- Carries the drive for a robot's last axis across its wrist, from a belt pulley to a mitre gear.
- Positions along the shaft, from the point where the two mitre axes cross:
  - mitre gear, bore 12 mm with a 4 mm keyway: 13 to 34 mm
  - shim ring, picked to set the gears' mesh, drawn 0.5 mm thick: 34 to 34.5 mm
  - two 6001 bearings (12 × 28 × 8): 34.5 to 42.5 and 58 to 66 mm, with a loose spacer between their inner rings
  - lip seal for a 16 mm track: 68 to 75 mm
  - pulley, bore 11 mm with a 4 mm keyway: 76 to 96 mm, belt centred at 90 mm
  - inside of the cover: 99 mm
- Both hubs are held by a set screw on a 4 × 4 × 16 mm key.
- 1.3 Nm at peak, reversing; 200 N of belt pull; 4,600 rpm.
- Grease on the gear's side, dry on the belt's.
- 400 a year.

Everything on the mitre side must slide on from one end, so the shaft steps down from a single collar. That collar is 16 mm across, from 66 to 76 mm. One face stops the outer bearing, the other stops the pulley, and the seal runs on it.

The seal goes on over the pulley's end, and its lip meets the collar with the grease side first. A 0.5 mm chamfer would only go down to 15 mm, 1 mm too wide for this lip, and could fold it and let grease out to the belt. So the collar's edge is a smooth cone from 14 to 16 mm across, 2.5 mm long; the lip runs at about 70 mm, clear of it.

The seal decides the steel: its track has to be hardened and ground, which 42CrMo4 allows while the rest stays tough. The shaft is turned on a centre and blackened.

The bearing seat is 12.01 mm for a light press fit. Beyond it the gear's end drops to 11.98 mm, so the bearings pass it freely and the gear slides on. The pulley's end is 10.98 mm. Each has a keyseat 16 mm long and 2.5 mm deep.

The belt bends the shaft most severely where the pulley's keyseat begins. Near the collar the moment is 200 N × 14 mm = 2.8 Nm. Counting only an 8.5 mm round core, that gives 46 MPa, and torque adds about 11 MPa of shear. Both are low for this steel.

The part in CadQuery (millimetres):

```python
"""Cross shaft."""

import cadquery as cq

LEAD = 0.5  # lead-in chamfer
WRIST_MOTOR_SHAFT = 11
MITRE_BACK = 34
MITRE_BORE = 12
PULLEY_Y = 76
PULLEY_LENGTH = 20
HUB_KEY = (4, 16)
KEY_SEAT = 2.5
SHAFT_BEARING = (12, 28, 8)
SHAFT_SEAT = SHAFT_BEARING[0] + 0.01  # m5, for bearings of clearance C3
SHAFT_SEAL = (16, 30, 7)
SHAFT_SEAL_LEAD = (14, 2.5)  # smooth cone that opens the seal's lip: small diameter, length
TRUNNION_END = 66


def hub_key(shaft_d, z):
    """A round-ended key: its underside is KEY_SEAT below the top of the shaft, and it lies along z."""
    return (
        cq.Workplane("XZ", origin=(0, shaft_d / 2 - KEY_SEAT, z))
        .slot2D(HUB_KEY[1], HUB_KEY[0], 90)
        .extrude(-HUB_KEY[0])
    )


def lead_in(d, z, way):
    """The chamfered start of a diameter, from its end face at z, running the given way."""
    return [(d / 2 - LEAD, z), (d / 2, z + way * LEAD)]


def lead_out(d, z, way):
    return lead_in(d, z, -way)[::-1]


CROSS_SHAFT = [
    (0, 16),
    *lead_in(MITRE_BORE - 0.02, 16, 1),
    (MITRE_BORE / 2 - 0.01, MITRE_BACK),
    (SHAFT_SEAT / 2, MITRE_BACK + LEAD),
    (SHAFT_SEAT / 2, TRUNNION_END),
    (SHAFT_SEAL[0] / 2, TRUNNION_END),
    (SHAFT_SEAL[0] / 2, PULLEY_Y - SHAFT_SEAL_LEAD[1]),
    (SHAFT_SEAL_LEAD[0] / 2, PULLEY_Y),
    (WRIST_MOTOR_SHAFT / 2 - 0.01, PULLEY_Y),
    *lead_out(WRIST_MOTOR_SHAFT - 0.02, PULLEY_Y + PULLEY_LENGTH, 1),
    (0, PULLEY_Y + PULLEY_LENGTH),
]
MITRE_KEY_Z, PULLEY_KEY_Y = MITRE_BACK - 1 - HUB_KEY[1] / 2, PULLEY_Y + 1 + HUB_KEY[1] / 2

result = (
    cq.Workplane("XZ")
    .polyline(CROSS_SHAFT)
    .close()
    .revolve(360, (0, 0, 0), (0, 1, 0))
    .cut(hub_key(MITRE_BORE, MITRE_KEY_Z))
    .cut(hub_key(WRIST_MOTOR_SHAFT, PULLEY_KEY_Y))
)
```
